Behind the motor in the larger joints of a robot arm, one plate closes the motor housing, holds the rear shaft bearing and carries the brake. Count from the bearing's front face. The bearing is 42 mm across and 7 mm wide, followed by a shim ring of 0.3 to 0.9 mm, chosen at assembly. The housing ends at 2 mm, with a 78 mm bore, a 93 mm outside and three M3 threads on 85 mm. The brake sits at 9 mm, with a 37.96 mm pilot 1 mm long and three M3 screws on 58 mm, turned 60 degrees from the housing's threads. Three motor leads of 2.4 mm pass through 34 mm from the axis, at 208 degrees from a housing thread, anticlockwise as seen from the brake. The shaft pushes rearward with up to 207 N, and the brake holds 2.8 N m. Yearly need: 450.

The plate links three centred neighbours, so bearing seat and housing pilot are turned in one chucking, from 6061-T6 bar. The pilot is 77.96 mm across and 2 mm long, and the 93 mm rim matches the barrel.

The bearing seat is 7.6 mm deep: the bearing's 7 mm and a middle shim of 0.6 mm. Behind it remains a lip 1.4 mm thick with a 38 mm hole. The thrust shears it at 207 / (π x 42 x 1.4) = 1.1 MPa. The same hole takes the brake's pilot.

Three M3 threads run through the plate for the brake. At 29 mm radius, 2.8 N m puts only 32 N on each screw. Three 3.4 mm holes on 85 mm clear the housing's fixings. The leads pass an 8 mm hole, which has room for a protective sleeve round the three cores.

CAD program (build123d, mm):

```python
"""Large bearing plate."""

from dataclasses import dataclass
from math import cos, radians, sin
from types import SimpleNamespace as Sizes
from build123d import *

PITCH = {3: 0.5, 4: 0.7, 5: 0.8, 6: 1, 8: 1.25, 10: 1.5, 16: 2}
CLEAR = {3: 3.4, 4: 4.5, 5: 5.5, 6: 6.6, 8: 9, 10: 11}
SLIP = 0.08
LEAD = 0.5  # lead-in chamfers
BEARING_WIDTH = 7
PLATE = 9
PLATE_PILOT = 2
SHIM = 0.6  # behind the motor's rear bearing, chosen for 0.02 to 0.05 of end play, so that each bearing takes the gear's thrust one way on a solid shoulder
STANDOFF_START, BRAKE_START = 0, 60
MOTOR_HOLE_AT = 208
LARGE = Sizes(name="Large", barrel=93, stator=78, air_gap=52, winding=6, journal=30, bearing=42, bearing_name="6806", seal=37, shaft_bore=22,
              tube=20, tube_bore=17, tube_seal=30, tube_bearing=27, tube_bearing_name="6704", brake=66, brake_height=15, brake_pcd=58, brake_screw=20, brake_watts=10,
              standoff=30, standoff_pcd=85, board=94, board_hole=26, lead_r=34, lead_hole=8, lead=2.4, socket_r=40.5, plug_in=22, plug_out=43, plug=9, peg=None, drop=68, upright=None,
              core=3, pins=[(-2.5, 4.2), (2.5, 4.2), (11.5, 4), (-2.5, 5), (2.5, 5)], lanes=[(-2.5, -1), (2.5, -1), (0, -4.5), (-2.5, 1.5), (2.5, 1.5), (0, 4)], camera=(10, [(12, 20), (12, 44), (7, 58)]))
Z = Vector(0, 0, 1)
DOWN = (Align.CENTER, Align.CENTER, Align.MAX)
CUT = Mode.SUBTRACT


@dataclass
class Holes:
    """Like holes. Each place lies in the face, with z out of it. kind: plain, tap or ream; bore: a counterbore's diameter and depth; sink: a countersink's diameter."""

    places: list
    d: float
    depth: float
    kind: str = "plain"
    blind: bool = False
    bore: tuple = None
    sink: float = 0

    @property
    def drill(self):
        return round(self.d - PITCH[self.d], 1) if self.kind == "tap" else self.d - 0.2 if self.kind == "ream" else self.d

    @property
    def drill_depth(self):
        return self.depth + (3 * PITCH[self.d] if self.kind == "tap" else min(1, self.d / 6) if self.kind == "ream" else 0) * self.blind


def drill(*patterns):
    for h in patterns:
        with Locations(*h.places):
            Cylinder(h.d / 2, h.depth, align=DOWN, mode=CUT)
            if h.drill_depth > h.depth:
                Cylinder(h.drill / 2, h.drill_depth, align=DOWN, mode=CUT)
            if h.bore:
                Cylinder(h.bore[0] / 2, h.bore[1], align=DOWN, mode=CUT)
            if h.sink:
                Cone(h.d / 2, h.sink / 2, (h.sink - h.d) / 2, align=DOWN, mode=CUT)


def polar(r, angle, z=0):
    return Vector(r * cos(radians(angle)), r * sin(radians(angle)), z)


def spots(points, out=Z):
    return [Plane(p, z_dir=out).location for p in points]


def circle_of(d, count, z, start=0, out=Z):
    return spots([polar(d / 2, start + 360 * k / count, z) for k in range(count)], out)


def outline(corners, plane=Plane.XY, inset=0):
    """A closed sketch through corners (u, v) or (u, v, size): a positive size rounds the corner, a negative one chamfers it."""
    with BuildSketch() as sketch:
        points = [c[:2] for c in corners]
        area = sum(a[0] * b[1] - b[0] * a[1] for a, b in zip(points, points[1:] + points[:1]))
        Polygon(*(points if area > 0 else points[::-1]), align=None)
        for u, v, size in (c for c in corners if len(c) > 2 and c[2]):
            corner = sketch.vertices().sort_by_distance((u, v, 0))[0]
            fillet(corner, size) if size > 0 else chamfer(corner, -size)
        if inset:
            offset(amount=-inset, kind=Kind.INTERSECTION)
    return plane.location * sketch.sketch


def section(*corners):
    """Half section of a round piece, through corners (diameter, z) or (diameter, z, size)."""
    return outline([(c[0] / 2, *c[1:]) for c in corners], Plane.XZ)


def bearing_plate_section(r):
    floor = BEARING_WIDTH + SHIM
    return section((r.bearing, 0, -LEAD), (r.stator - SLIP / 2, 0, -LEAD), (r.stator - SLIP / 2, PLATE_PILOT), (r.barrel, PLATE_PILOT, -LEAD), (r.barrel, PLATE, -LEAD), (r.bearing - 4, PLATE), (r.bearing - 4, floor), (r.bearing, floor))


def bearing_plate_holes(r):
    return Sizes(standoffs=Holes(circle_of(r.standoff_pcd, 3, PLATE, STANDOFF_START), CLEAR[3], PLATE), brake=Holes(circle_of(r.brake_pcd, 3, PLATE, BRAKE_START), 3, PLATE, "tap"),
                 lead=Holes(circle_of(2 * r.lead_r, 1, PLATE, MOTOR_HOLE_AT), r.lead_hole, PLATE))


r = LARGE

with BuildPart() as piece:
    revolve(bearing_plate_section(r), Axis.Z)
    drill(*vars(bearing_plate_holes(r)).values())

result = piece.part
```
